This cover keeps a battery pack dry and in place on the sloping side plate of a robot that works on power lines in rain and frost. From the plate's outer face, centre line and lower edge, the 1.08 kg pack is 104 mm square and 51 deep with its middle 68.5 up, carries two 3 mm rubber pads on its back at ±32, 80 up, and has a socket hood rising 16 above its top edge, 20 to 52 forward, which goes onto a plug on the plate, 37 forward and 130 up, with a body 26 wide, 13 high and standing 15 out; its charge gauge faces forward, 76 up and 24 out. A 12 mm charging socket with a 14 mm nut goes in the rear wall 130 up and 29 out, three leads leave at the top middle through a 3 mm rubber wedge 21.8 mm wide at its foot, a camera lead of 2 mm enters from the rear 68 up, a 2 mm foam strip seals the top, a cable cover starts 144.3 up, and a camera holder stands 66.2 behind the centre line; 200 a year.

At 200 a year a mould for this shape wouldn't pay, so it is printed in tough white resin with walls of 2.5 mm. The back is waisted, 57 mm from the plate at the waist and 74 at the lobes.

Inside, ribs hold the pack with 0.6 mm of play, and two more squeeze its rubber pads by a fifth, so it can't rattle when the robot lands. Screws come from behind the plate into glued M4 inserts in four corner bosses, which leaves no screw hole in the weather side.

Water runs down the plate, so only the top and upper sides are sealed: a rebate of 1.4 mm squeezes the 2 mm foam, and a notch wedges the grommet round the leads. The bottom wall has a drain of 8 by 2 mm next to the plate. A pack standing on that wall would shut it, and water that got in would stay and freeze. So the wall lies 2 mm below the pack and carries it on two ribs, which stop 3 mm short of the plate so that water can run under the pack to the drain.

Two ribs keep the charging socket's nut from turning. The front wall is thinned to 1.2 mm over the gauge, so its light shows through.

CAD program (CadQuery, mm):

```python
"""Battery case. x runs forward from the centre line, y up from the plate's lower edge and z out from the plate's inner face, so the outer face is at z = 8."""

import math
import cadquery as cq

GLUE = 0.04  # play of a bonded seat
PLATE_T = 8
CASE_HALF, CASE_LOW, CASE_HIGH, CASE_OUT, CASE_WALL = 66, 12, 142, 82, 2.5
CASE_KNEE, CASE_NOSE, CASE_WAIST, CASE_LOBE = 50, 54, 65, 20
CASE_SCREWS = [(u, v) for u in (-58, 58) for v in (22, 134)]
PACK = (104, 104, 51)  # five pouch cells of 100 x 92 x 9 and their protection in a sealed shell
PACK_V, PACK_PAD_U, PACK_PAD_V, PACK_PAD = 68.5, 32, 80, (10, 3)
PACK_TOP = PACK_V + PACK[1] / 2
PACK_RIB_US = (-40, 12)
PLUG = (26, 13, 15)
CASE_LIP, CASE_RIM, CASE_SEAL_V = (CASE_HIGH + 1.5, 3), (1.1, 4.5), 73  # the lip's edge and height; behind it a gasket lies between these insets, down to here
CASE_GASKET_ROOM = 1.4
CASE_GROMMET = (21, 18, 7.5, 3)  # a wedge in the case's top wall: width at foot and head, height, thickness
CHARGE_AT, PANEL_NUT = (130, 37), 14  # the charging socket in the case's rear wall, and its nut across flats
STRIP_HALF = 14
STRIP_T = 11
POD_WAY_V = 68
PINCH = 0.8
THROUGH_D = 12


def mirrored(half):
    """A whole outline from its right half."""
    return [*half, *[(-p[0], *p[1:]) for p in half[::-1] if p[0]]]


def outline(plane, points):
    """A closed outline on the workplane, from a sharp corner on. A third number rounds that corner."""
    path = plane.moveTo(*points[0][:2])
    for before, p, after in zip(points, points[1:], points[2:] + points[:1]):
        if len(p) == 2:
            path = path.lineTo(*p)
            continue
        here, size = cq.Vector(*p[:2]), p[2]
        back, on = ((cq.Vector(*q[:2]) - here).normalized() for q in (before, after))
        half = back.getAngle(on) / 2
        reach = size / math.tan(half)
        crown = here + (back + on).normalized() * (size / math.sin(half) - size)
        a, b = here + back * reach, here + on * reach
        path = path.lineTo(a.x, a.y).threePointArc((crown.x, crown.y), (b.x, b.y))
    return path.close()


def block(xs, ys, zs):
    spans = (xs, ys, zs)
    return cq.Workplane("XY").box(*(abs(b - a) for a, b in spans)).translate(tuple(sum(span) / 2 for span in spans))


def case_form(wall):
    """The battery case's outside, or with a wall the room in it: a waisted side view cut by a tapered plan."""
    low, high, out, lip = CASE_LOW + wall, CASE_HIGH - wall, CASE_OUT - wall, PLATE_T - wall
    side = outline(cq.Workplane("YZ"), [
        (low, lip), (high, lip), (high, CASE_KNEE, 8), (high - 8, out, 6), (high - 8 - CASE_LOBE + 2 * wall, out, 6 - wall),
        (high - 42 + wall, CASE_WAIST - wall, 8), (low + 56 - wall, CASE_WAIST - wall, 20), (low + CASE_LOBE - 2 * wall, out, 10), (low, out, 6 - wall),
    ]).extrude(CASE_HALF, both=True)
    plan = outline(cq.Workplane("XZ"), mirrored([
        (CASE_HALF - wall, lip), (CASE_HALF - wall, CASE_KNEE - wall / 2, 6), (CASE_NOSE - wall / 2, out + 0.5, 7 - wall),
    ])).extrude(-2 * CASE_HIGH)
    return side.intersect(plan)


def case_rim(outer, inner, height):
    """A band along the case's top and upper sides, between these insets."""
    return outline(cq.Workplane("XY", origin=(0, 0, PLATE_T)), mirrored([
        (CASE_HALF - inner, CASE_LIP[0] - inner), (CASE_HALF - inner, CASE_SEAL_V),
        (CASE_HALF - outer, CASE_SEAL_V), (CASE_HALF - outer, CASE_LIP[0] - outer),
    ])).extrude(height)


pack_top, play = PLATE_T + PACK[2], 0.6
(foot, head, high, thick), sill = CASE_GROMMET, PLATE_T + CASE_GASKET_ROOM

case = case_form(0).cut(case_form(CASE_WALL))
case = case.union(case_rim(0, CASE_RIM[1], CASE_LIP[1]))  # lip
case = case.union(block((-STRIP_HALF, STRIP_HALF), (CASE_LIP[0] - thick - 1.2, CASE_LIP[0]), (PLATE_T, PLATE_T + STRIP_T)))  # the grommet's frame
for u, v in CASE_SCREWS:  # insert bosses; the lower ones reach down into the bottom wall
    case = case.union(block((u - math.copysign(5.5, u), u + math.copysign(6.5, u)), (v - 6.5 if v > PACK_V else CASE_LOW + 1, v + 6.5), (PLATE_T, PLATE_T + 12)))
for way in (1, -1):  # ribs that locate the pack and squeeze its rubber pads by a fifth
    for v in (PACK_V - 22, PACK_V + 22):
        case = case.union(block((way * (PACK[0] / 2 + play), way * (CASE_HALF - 1)), (v - 1.5, v + 1.5), (PLATE_T, CASE_KNEE - 4)))
    case = case.union(block((way * (PACK_PAD_U - 5), way * (PACK_PAD_U + 5)), (PACK_PAD_V - 6, PACK_PAD_V + 6), (pack_top + PINCH * PACK_PAD[1], CASE_WAIST - 1)))
    case = case.union(block((way * PACK_PAD_U - 1.5, way * PACK_PAD_U + 1.5), (CASE_LOW + 1, PACK_V - PACK[1] / 2), (PLATE_T + 3, pack_top)))  # carries the pack; water passes under it and round the rib's end to the drain
for u in PACK_RIB_US:
    case = case.union(block((u - 1.5, u + 1.5), (PACK_TOP + play, CASE_HIGH - 1), (PLATE_T + PLUG[2], CASE_KNEE - 4)))
case = case.cut(case_rim(*CASE_RIM, CASE_GASKET_ROOM))  # the gasket's rebate
for ledge, depth in ((0, thick), (1.2, 2 * thick)):  # the grommet's notch, and a ledge under it
    case = case.cut(
        outline(cq.Workplane("XZ", origin=(0, CASE_LIP[0], 0)), mirrored([
            (foot / 2 - ledge, PLATE_T), (foot / 2 - ledge, sill), (head / 2 - ledge, sill + high - ledge),
        ])).extrude(depth)
    )
case = case.cut(block((-CASE_HALF, 6 - CASE_HALF), (POD_WAY_V - 3, POD_WAY_V + 3), (PLATE_T, PLATE_T + 4)))  # camera lead
case = case.cut(block((-CASE_HALF + 6, -PACK[0] / 2), (PACK_V + 20, PACK_V + 24), (PLATE_T, PLATE_T + 5)))
case = case.cut(block((-4, 4), (CASE_LOW, CASE_LOW + CASE_WALL), (PLATE_T, PLATE_T + 2)))  # drain
v, w = CHARGE_AT
for way in (1, -1):  # ribs that keep the charging socket's nut from turning
    case = case.union(block((1 - CASE_HALF, CASE_WALL + 2.5 - CASE_HALF), (v + way * (PANEL_NUT / 2 + 0.2), v + way * (PANEL_NUT / 2 + 3)), (w - 5, w + 5)))
case = case.cut(cq.Workplane("YZ", origin=(CASE_WALL - CASE_HALF, v, w)).circle((THROUGH_D + 0.3) / 2).extrude(-CASE_WALL))
case = case.cut(cq.Workplane("YZ", origin=(CASE_HALF, 76, 32)).slot2D(10, 3, 20).extrude(-1.3))  # the charge gauge shines through here
case = case.cut(cq.Workplane("XY", origin=(0, 0, PLATE_T)).pushPoints(CASE_SCREWS).circle((5 + GLUE) / 2).extrude(9))

result = case
```
